A mower's outer shell rests on four sprung columns, so that it can shift when it bumps into something. This part tops a column and joins its spring to the shell. Heights count from the centre of the joint with the shell.

- Shell side: a soft socket with a 13.1 mm spherical cavity, an 11.2 mm throat, and a lip that ends 4.5 mm below the centre. It must snap on and pull off by hand.
- Spring: wound right-hand, 2.2 mm wire, 11 mm mean diameter, 3 mm pitch, wire centre ending at -11.5 mm. Two turns are available for holding.
- A rubber boot with a 15.2 mm cuff and an inward lip of 9 mm opening must hook on at about -8 mm.
- The column leans up to 21°.
- Loads: 16 N sideways, 110 N pull.
- Outdoors, damp; 80,000 a year.

Four jobs meet in a piece under 25 mm long, and moulding in glass-filled PA6 does them all at once. The mould splits along the axis, so ball, collar and thread need no unscrewing.

The ball is 13 mm, so the 11.2 mm throat has to stretch to let it through. The neck below it is 7.4 mm. At 21° of lean it still clears the throat by about 0.3 mm. A 110 N pull puts 4 MPa on its section.

The spring screws onto a round thread on a 7.5 mm long spigot. The thread's root is slightly larger than the coil, so the wire grips without a clip or glue. The thread's end stops the wire, and a 16 mm collar above it gives the boot's lip an edge to hook over.

A 4.8 mm hole from below keeps the ball from being a thick lump that sinks. A flat, 0.6 mm deep, on top of the ball takes the gate, so its stub can't scratch the socket.

The model, in build123d:

```python
"""Column head. The ball's centre, from which the brief counts heights, lies at z = 48 here."""

import math
from functools import cache
from build123d import *

BEND_Z = (11, 38)
SPIGOT = 7.5
BALL_Z = 48
BALL_D = 13
BALL_NECK = 7.4
COIL_R, COIL_WIRE, COIL_PITCH, COIL_TURNS = 5.5, 2.2, 3, 8
SPIGOT_R, COIL_GRIP, COIL_PLAY = 5.1, 0.03, 0.05  # the thread's crest; by how much its root widens the coil, and the play of its flanks
HEAD_COLLAR = 16
BALL_FLAT = 0.6


def winding(corners):
    return math.copysign(1, sum(a[0] * b[1] - b[0] * a[1] for a, b in zip(corners, corners[1:] + corners[:1])))


def grown(corners, by, z=0.0):
    """The corners (x, y) or (x, y, radius) of a polygon that is grown all round: each as its point and its radius."""
    points, hand, moved = [Vector(c[0], c[1], z) for c in corners], winding(corners), []
    for k, (corner, point) in enumerate(zip(corners, points)):
        a, b = (point - points[k - 1]).normalized(), (points[(k + 1) % len(points)] - point).normalized()
        r = max(corner[2] + by * hand * math.copysign(1, a.cross(b).Z), 0.3) if len(corner) > 2 and corner[2] else 0
        moved.append((point + Vector(a.Y + b.Y, -a.X - b.X) * (by * hand / (1 + a.dot(b))), r))
    return moved


def outline(corners, z=0.0, grow=0.0):
    """A polygon at height z with rounded corners, grown all round by grow."""
    points, marks = [Vector(c[0], c[1], z) for c in corners], []
    for k, (point, r) in enumerate(grown(corners, grow, z)):
        a, b = (points[k] - points[k - 1]).normalized(), (points[(k + 1) % len(points)] - points[k]).normalized()
        half = math.acos(max(-1, min(1, a.dot(b)))) / 2
        marks.append((point - a * r * math.tan(half), point + (b - a).normalized() * r * (1 / math.cos(half) - 1), point + b * r * math.tan(half)) if r else (point,))
    edges = []
    for mark, following in zip(marks, marks[1:] + marks[:1]):
        if len(mark) == 3:
            edges.append(Edge.make_three_point_arc(*mark))
        if (following[0] - mark[-1]).length > 1e-5:
            edges.append(Edge.make_line(mark[-1], following[0]))
    face = Face(Wire(edges))
    return face if winding(corners) > 0 else -face


def section(corners, y=0.0, grow=0.0):
    """The same in side view: corners are (x, z), or (radius, z) for a revolve."""
    return Plane.XZ * outline(corners, -y, grow)


def slope(degrees):
    return math.tan(math.radians(degrees))


def post(d, z0, z1, draft=1.0, at=(0, 0)):
    """A boss or a cored hole: d across at z0, narrowing toward z1."""
    place = Plane((*at, z0), x_dir=(1, 0, 0), z_dir=(0, 0, math.copysign(1, z1 - z0)))
    if not draft:
        return Solid.make_cylinder(d / 2, abs(z1 - z0), place)
    return Solid.make_cone(d / 2, d / 2 - abs(z1 - z0) * slope(draft), abs(z1 - z0), place)


COIL_Z = (sum(BEND_Z) - COIL_TURNS * COIL_PITCH) / 2  # where the wire begins, on +y


def turns(r, wire, first, count):
    """Single turns of a round section along the spring's helix."""
    with BuildPart() as turn:
        with BuildLine():
            Helix(COIL_PITCH, COIL_PITCH, r)
        with BuildSketch(Plane.XZ), Locations((r, 0)):
            Circle(wire / 2)
        sweep(is_frenet=True)
    return [Pos(0, 0, COIL_Z + k * COIL_PITCH) * Rot(0, 0, 90) * turn.part for k in range(first, first + count)]


def spring_thread(first):
    """The round thread onto which an end of the spring is screwed, two turns deep; the coil grips its root."""
    return turns(COIL_R + COIL_GRIP + COIL_PLAY, COIL_WIRE + 2 * COIL_PLAY, first, 3)


@cache
def make_column_head():
    low, collar, r = BEND_Z[1] - SPIGOT, BEND_Z[1], BALL_D / 2
    with BuildPart() as head:
        revolve(section([(0, low), (SPIGOT_R - 0.5, low), (SPIGOT_R, low + 0.5), (SPIGOT_R, collar), (HEAD_COLLAR / 2, collar), (HEAD_COLLAR / 2 - 0.1, collar + 2), (BALL_NECK / 2, collar + 2.3), (BALL_NECK / 2, BALL_Z), (0, BALL_Z)]), Axis.Z)
        for groove in spring_thread(COIL_TURNS - 3):
            add(groove, mode=Mode.SUBTRACT)
        with Locations((0, 0, BALL_Z)):
            Sphere(r)
        split(bisect_by=Plane.XY.offset(BALL_Z + r - BALL_FLAT), keep=Keep.BOTTOM)
        add(post(4.8, low, BALL_Z + 2.5, 0.6), mode=Mode.SUBTRACT)
    return head.part


result = make_column_head()
```
